- Backs up the screw that tensions a toothed drive belt: the screw pushes the idler's plate outward along a steel beam.
- Datum: the idler's axis in mid-adjustment, on the beam's face.
- Beam: two M4 threads, 55 mm inward of the axis and 7 mm to either side of the belt's centre line.
- Idler plate: 24 mm wide, 6 mm thick, its end face 45 mm inward of the axis. It must be able to move 4 mm outward.
- Jack screw: M3 x 20 cap screw with a 5.5 mm head, along the centre line.
- Room: the belt's strands run 9 mm above the beam, 30 mm apart inside, with teeth that stand 2.1 mm further in; a carriage passes at 28 mm.
- Load: the motor pulls the belt with 1.8 N m / 15.9 mm = 113 N. With both strands tensioned to that, the screw pushes back with 226 N.
- Dry, 15 to 30 °C, set by hand at assembly. Yearly quantity: 150.

226 N on an M3 thread is a small load, so a plain piece of flat bar is enough: aluminium 6061-T6, sawn to 24 mm, drilled and tapped in a jig, then anodised. It measures 10 x 24 x 8 mm, so it stays 1 mm below the belt. Only the heads of its fixing screws stand between the strands, with 2.4 mm to spare to the belt's teeth on each side.

- **Length along the screw:** 10 mm. The 20 mm screw then has 5 mm left on each side: one 5 mm spans the gap to the idler plate, the other allows the 4 mm of adjustment.
- **Jack thread:** M3 right through. Its shear area is about π x 2.5 x 10/2 = 39 mm², so the stress is 6 MPa.
- **Height of the thread:** 3.5 mm above the beam. The screw's head clears the beam by 0.75 mm, and its tip meets the 6 mm plate near mid-thickness, so it hardly tips the plate.
- **Fixing:** two 4.5 mm holes for M4 screws, one on each side of the jack thread, with 3.25 mm of metal between.

The model, in OpenSCAD:

```openscad
// Jack block. Origin: the middle of its underside, on the beam's face, 55 mm inward of the idler's axis.
// +x points outward to the idler, +z away from the beam.

$fn = 96;
eps = 0.01;

TENSIONER_W = 24;
JACK_L = 10;
JACK_H = 8;
JACK_SCREW_Z = 3.5;
JACK_SCREW_D = 3;
JACK_FIXING_Y = 7;
JACK_FIXING_D = 4.5;

module jack() {
    difference() {
        translate([-JACK_L / 2, -TENSIONER_W / 2, 0])
            cube([JACK_L, TENSIONER_W, JACK_H]);

        for (y = [-JACK_FIXING_Y, JACK_FIXING_Y])
            translate([0, y, -eps])
                cylinder(d = JACK_FIXING_D, h = JACK_H + 2 * eps);

        translate([0, 0, JACK_SCREW_Z])
            rotate([0, -90, 0])
                cylinder(d = JACK_SCREW_D, h = JACK_L + 2 * eps, center = true);
    }
}

jack();
```
